Electronics and a packed landing cushion share one shelf in a drone's fuselage, between two 3 mm bulkheads whose facing sides are 177 mm apart and which offer slots for a tab 30 mm wide; the fuselage is about 101 mm wide inside at that level. From the front bulkhead's rear face, a power board on four M3 standoffs at 75 x 91 mm is centred at 115 on top, an autopilot and a small battery are taped down ahead of it, the cushion's base hangs below on M3 screws 20 either side of the middle at 76 and 151, and the blower's plug passes at 61, 8 to the left. The cushion weighs 170 g and pulls with 17 N in a 10 g shock, and its 2 kPa pushes back on the 56 x 168 mm base with 19 N; build 100 a year.

Everything mounts on one plane, so a flat sheet does the job. Phenolic laminate 2 mm thick insulates under the power board, holds screws and nuts without crushing, and is laser-cut in one pass with all its holes. At 100 a year that needs no tool. The cushion's loads are small, under 20 N either way.

The shelf is 96 mm wide, which leaves about 2.5 mm to the fuselage on each side, and 176.8 mm long, so it fits between the bulkheads with 0.2 mm to spare. A 30 mm tab at each end passes through the bulkhead's slot and is glued there; the tabs carry the load and set the height.

The screw holes are 3.4 mm for M3. The blower's plug passes a slot of 14 x 10 mm. A rounded opening of 40 x 56 mm lies under the middle of the board, clear of all eight M3 holes.

The part in FreeCAD (millimetres):

```python
"""Tray. x runs to the left from the fuselage's middle, y aft, with the front bulkhead's rear face at y = 269, and z up from the middle of the sheet."""

import FreeCAD as App
import Part
from FreeCAD import Vector

PLY = 3
BULKHEAD_Y = (267.5, 447.5, 504.5, 801.5)
TRAY_T = 2
TRAY_W = 96
TAB_W = 30
POWER_BOARD_HOLES = (75, 91)
POWER_BOARD_Y = 384
CUSHION_BOLT_Y = (345, 420)
CUSHION_BOLT_X = 20
CLEAR = {2: 2.4, 2.5: 2.9, 3: 3.4}


def corners(width, length):
    return [(i * width / 2, j * length / 2) for i in (1, -1) for j in (1, -1)]


POWER_HOLES = corners(*POWER_BOARD_HOLES)
CUSHION_BOLTS = [(way * CUSHION_BOLT_X, y) for way in (1, -1) for y in CUSHION_BOLT_Y]
CUSHION_LEAD = (8, 330)


def block(width, length, y):
    corner = Vector(-width / 2, y - length / 2, -TRAY_T / 2)
    return Part.makeBox(width, length, TRAY_T, corner)


def hole(x, y):
    return Part.makeCylinder(CLEAR[3] / 2, TRAY_T, Vector(x, y, -TRAY_T / 2))


def slot(x, y, length, width):
    r = width / 2
    a = length / 2 - r
    z = -TRAY_T / 2
    right_low, right_high = Vector(x + a, y - r, z), Vector(x + a, y + r, z)
    left_low, left_high = Vector(x - a, y - r, z), Vector(x - a, y + r, z)
    outline = Part.Wire([
        Part.LineSegment(left_low, right_low).toShape(),
        Part.Arc(right_low, Vector(x + a + r, y, z), right_high).toShape(),
        Part.LineSegment(right_high, left_high).toShape(),
        Part.Arc(left_high, Vector(x - a - r, y, z), left_low).toShape(),
    ])
    return Part.Face(outline).extrude(Vector(0, 0, TRAY_T))


front, rear = BULKHEAD_Y[:2]
middle = (front + rear) / 2
tray = block(TRAY_W, rear - front - PLY - 0.2, middle)
tray = tray.fuse(block(TAB_W, rear - front + PLY, middle)).removeSplitter()

cuts = [hole(x, POWER_BOARD_Y + y) for x, y in POWER_HOLES]
window = block(40, 56, POWER_BOARD_Y)
upright = [e for e in window.Edges if e.BoundBox.ZLength > TRAY_T / 2]
cuts.append(window.makeFillet(8, upright))
cuts += [hole(x, y) for x, y in CUSHION_BOLTS]
cuts.append(slot(*CUSHION_LEAD, 14, 10))  # the blower's plug passes

result = tray.cut(cuts)
Part.show(result)
```
